A servo moves a drone's aileron one to one through two parallel arms, each 17 mm long, and this piece joins their tips. Measured from the servo's shaft, the aileron's hinge lies 72 mm aft and 2 mm lower; at each arm tip the joint turns on a brass sleeve 3.96 mm in diameter, with 4.2 mm of length between arm and flange, and the aileron shifts up to 1 mm sideways as it warms. The servo gives 1 N m at most, the arms swing 20° each way, play must be small, and eight links a year are wanted.

For one-to-one motion the link must be as long as the distance between the axes: √(72² + 2²) = 72.03 mm between eyes.

It is a flat bar, so I cut it by laser from 3 mm 6061 and ream both eyes to 4 mm. That leaves 0.04 mm on the sleeves. In the 4.2 mm between arm and flange, 3 mm of thickness lets the link float 0.6 mm each way at either eye, 1.2 mm in all, when the aileron grows.

At full throw the force is 1 N m/(17 mm × cos 20°) = 63 N. The eyes are 8 mm across, which leaves 2 mm beside the hole, and 12 mm² there sees 5 MPa. The bar between them is 4.5 mm wide. In compression it would buckle only at about 1300 N, so size is set by handling and the eyes, not by strength.

CAD program (build123d, mm):

```python
"""Aileron link."""

import math
from build123d import *

CUT = Mode.SUBTRACT
AILERON_HINGE = (190, 3)
AILERON_SERVO = (1236, 118, 5)
LINK_T = 3
LINK_W = 4.5
LINK_EYE = 4


def holes(d, places):
    """Cuts round holes out of the open sketch."""
    with Locations(*places):
        Circle(d / 2, mode=CUT)


length = math.dist(AILERON_SERVO[1:], AILERON_HINGE)
wide = LINK_W

with BuildPart() as piece:
    with BuildSketch():
        with Locations((length / 2, 0)):
            Rectangle(length, wide)
        with Locations((0, 0), (length, 0)):
            Circle(LINK_EYE)
        holes(LINK_EYE, [(0, 0), (length, 0)])
    extrude(amount=LINK_T)

result = piece.part
```
